Two of these hold a breaker's armature closed with no current flowing. The springs pull on it with 2,800 N, and I want at least 1.2 times that. The closed pole face has 4,850 mm² and carries the flux of both magnets.

Each magnet lies between the outer yoke's wall and an iron shoe beside the armature. From wall to armature there are 29 mm, of which the shoe needs at least 12. The yokes are 90 deep, and the coils above and below leave 45 in height. Both irons will get a 1 mm pocket stamped to your outline, with 0.1 for adhesive all round. Reckon with 1.4 mm of other non-magnetic gaps in each magnet's circuit.

Air is indoor and can be damp. Yearly need: 2,400.

Start with the flux. Holding 3,400 N on 4,850 mm² takes √(2μ0F/A) = 1.33 T, or 6.4 mWb. A block 90 by 42 has 3,780 mm², so the two must give 0.85 T each. That calls for sintered neodymium-iron-boron; its remanence is about 1.2 T.

The length of 90 matches the yokes, and 42 fits between the coils. Magnetised through its 14 mm thickness, the block loses only about a tenth of its flux to the 1.4 mm of gaps, which leaves something for leakage.

It is a plain block, since the material is brittle and can only be ground. All faces are ground so that the glue lines stay at 0.1, and nickel plating keeps damp air off. It is magnetised after it has been bonded into the yoke; before that it can be handled like any other piece.

CAD program (build123d, mm):

```python
"""Magnet."""

from build123d import *

YOKE_DEPTH = 90
MAGNET_T = 14
MAGNET_H = 42


def outline(*corners):
    """A closed sketch through corners (u, v), or (u, v, fillet radius)."""
    area = sum(a[0] * b[1] - b[0] * a[1] for a, b in zip(corners, corners[1:] + corners[:1]))
    with BuildSketch() as sketch:
        Polygon(*[c[:2] for c in (corners if area > 0 else corners[::-1])], align=None)
        for u, v, radius in (c for c in corners if len(c) > 2):
            fillet(sketch.vertices().sort_by_distance((u, v, 0))[0], radius)
    return sketch.sketch


def rectangle(u0, u1, v0, v1, radius=0):
    return outline(*[(u, v, radius) if radius else (u, v) for u, v in ((u0, v0), (u1, v0), (u1, v1), (u0, v1))])


def window(centre, width, height, radius=0):
    return rectangle(centre[0] - width / 2, centre[0] + width / 2, centre[1] - height / 2, centre[1] + height / 2, radius)


def pad(sketch, axis, start, end, mode=Mode.ADD):
    """Extrudes a sketch along an axis. Its u, v are y, z for X; x, z for Y; x, y for Z."""
    plane, way = {"X": (Plane.YZ.offset(start), (1, 0, 0)), "Y": (Plane.XZ.offset(-start), (0, 1, 0)), "Z": (Plane.XY.offset(start), (0, 0, 1))}[axis]
    extrude(plane.location * sketch, amount=end - start, dir=way, mode=mode)


with BuildPart() as p:
    pad(window((0, 0), YOKE_DEPTH, MAGNET_H), "X", 0, MAGNET_T)

result = p.part
```
